- This pinion passes the motor's torque on to the second reduction of a servo gearbox.
- It runs on a fixed, hardened 2 mm pin. z 0 is the plastic boss that it stands on.
- It carries a brass wheel, 1.21 mm thick, with its underside at z 0.35 mm, and is driven by it.
- It meshes with a 53-tooth wheel, module 0.3, 20 degrees, shifted in by 0.5 module, at a centre distance of 9.9 mm, from z 1.95 to 3.16 mm. Ratio 53 to 13.
- Another gear turns on the same pin, its lower face at z 3.25 mm.
- End play about 0.05 mm at each end.
- Up to 0.038 N m at stall; up to 8,700 rpm at 7.4 V.
- Greased. 200,000 needed a year.

Speed matters more than load here: 0.038 / 0.00195 gives 20 N on the teeth, but the bore slides on its pin at up to 8,700 rpm at 7.4 V. Case-hardened steel, lapped to 0.03 mm of play, wears slowly there.

The hob runs right through the 3.15 mm blank to cut the 13 teeth. At the lower end they are turned down from 4.8 to 4.2 mm, and the brass wheel is pressed over them up to the shoulder. The wheel drives the stubs by form, and one hobbing pass makes both the gear and the coupling.

Shifting the teeth out by half a module avoids undercut and leaves a 0.71 mm rim round the bore, a little over one tooth depth. A plain collar, 3.3 mm across and 0.3 mm high, rubs on the boss, so no tooth ends scrape the plastic. The bore is countersunk at that end to find the pin.

The model, in build123d:

```python
"""Input pinion. z 0 is the underside of its collar, 0.05 mm above the boss; levels named _Z count from the case's upper seam."""

import math
from build123d import *

LEAD_IN = 0.3
STAGES = {1: (0.3, 10, 25, 1.21), 2: (0.3, 13, 53, 1.21), 3: (0.3, 15, 51, 1.21), 4: (0.3, 14, 52, 3.04), 5: (0.5, 12, 32, 4.5)}
SHIFT = 0.5
PRESSURE_ANGLE = 20
WHEEL_Z = {1: -4.9, 2: -3.3, 3: -1.7, 4: -0.1, 5: 3.25}  # underside of each stage's wheel
THRUST_H, THRUST_WALL, THRUST_BREAK = 0.3, 0.65, 0.05  # a plain collar under each cluster is its thrust face
END_PLAY = 0.05
PAD_Z = {n: z - THRUST_H - END_PLAY for n, z in WHEEL_Z.items()}  # the face that each cluster stands on
PINION_TOP_Z = {1: -3.6, 2: PAD_Z[3], 3: PAD_Z[4], 4: 3.05, 5: WHEEL_Z[5] + STAGES[5][3]}
STUB_D = {2: 4.2, 3: 4.7, 4: 4.5, 5: 6.6}  # the pinions' teeth are turned down to this where the wheel sits
TOOTH_BREAK = 0.15
CENTRE_PIN_D = 2.5
SIDE_PIN_D = 2
PIN_UNDER = {2: SIDE_PIN_D, 3: CENTRE_PIN_D, 4: SIDE_PIN_D, 5: CENTRE_PIN_D}  # the pin that each stage's pinion runs on
RUN_PLAY = 0.03


def tip_radius(stage, wheel):
    m, pinion_teeth, wheel_teeth, _ = STAGES[stage]
    return m * (wheel_teeth / 2 + 1 - SHIFT if wheel else pinion_teeth / 2 + 1 + SHIFT)


def tooth_gaps(module, teeth, shift, thinning, shallower=0):
    """The gaps between involute teeth, with a tooth on +x."""
    pitch_r, alpha = module * teeth / 2, math.radians(PRESSURE_ANGLE)
    base_r, root_r = pitch_r * math.cos(alpha), pitch_r + module * (shift - 1.25) + shallower
    start_r, end_r = max(base_r, root_r), pitch_r + module * (shift + 1.05)
    thickness = module * (math.pi / 2 + 2 * shift * math.tan(alpha)) - thinning

    def flank(r):
        roll = math.acos(min(base_r / r, 1))
        half = math.pi / teeth - thickness / (2 * pitch_r) - (math.tan(alpha) - alpha) + (math.tan(roll) - roll)
        return r * math.cos(half), r * math.sin(half)

    with BuildSketch() as gap:
        with BuildLine():
            side = Spline([flank(start_r + (end_r - start_r) * (k / 5) ** 1.5) for k in range(6)])
            if root_r < base_r:
                Line(flank(root_r), side @ 0)
            mirror(about=Plane.XZ)
            for r in (root_r, end_r):
                x, y = flank(r)
                ThreePointArc((x, y), (r, 0), (x, -y))
        make_face()
    with BuildSketch() as gaps:
        with PolarLocations(0, teeth, 180 / teeth):
            add(gap.sketch)
    return gaps.sketch


def pinion_length(stage):
    return PINION_TOP_Z[stage] - WHEEL_Z[stage - 1] + THRUST_H


def stub_length(stage):
    return STAGES[stage - 1][3] + THRUST_H


def pinion_profile(stage):
    """Radius and height of each corner of a pinion's blank, from its thrust collar up to the wheel's shoulder."""
    collar_r, stub_r, c = PIN_UNDER[stage] / 2 + THRUST_WALL, STUB_D[stage] / 2, TOOTH_BREAK
    return [(collar_r - THRUST_BREAK, 0), (collar_r, THRUST_BREAK), (collar_r, THRUST_H), (stub_r - c, THRUST_H), (stub_r, THRUST_H + c),
            (stub_r, stub_length(stage)), (tip_radius(stage, False), stub_length(stage))]


stage = 2

module, teeth, _, _ = STAGES[stage]
length, tip_r, bore_r = pinion_length(stage), tip_radius(stage, False), (PIN_UNDER[stage] + RUN_PLAY) / 2
with BuildPart() as pinion:
    with BuildSketch(Plane.XZ):
        Polygon((0, 0), *pinion_profile(stage), (tip_r, length - TOOTH_BREAK), (tip_r - TOOTH_BREAK, length), (0, length), align=None)
    revolve(axis=Axis.Z)
    with Locations(Location((0, 0, 0), (180, 0, 0))):
        CounterSinkHole(bore_r, bore_r + LEAD_IN, length, 90)
    extrude(tooth_gaps(module, teeth, SHIFT, 0), length, mode=Mode.SUBTRACT)

result = pinion.part
```
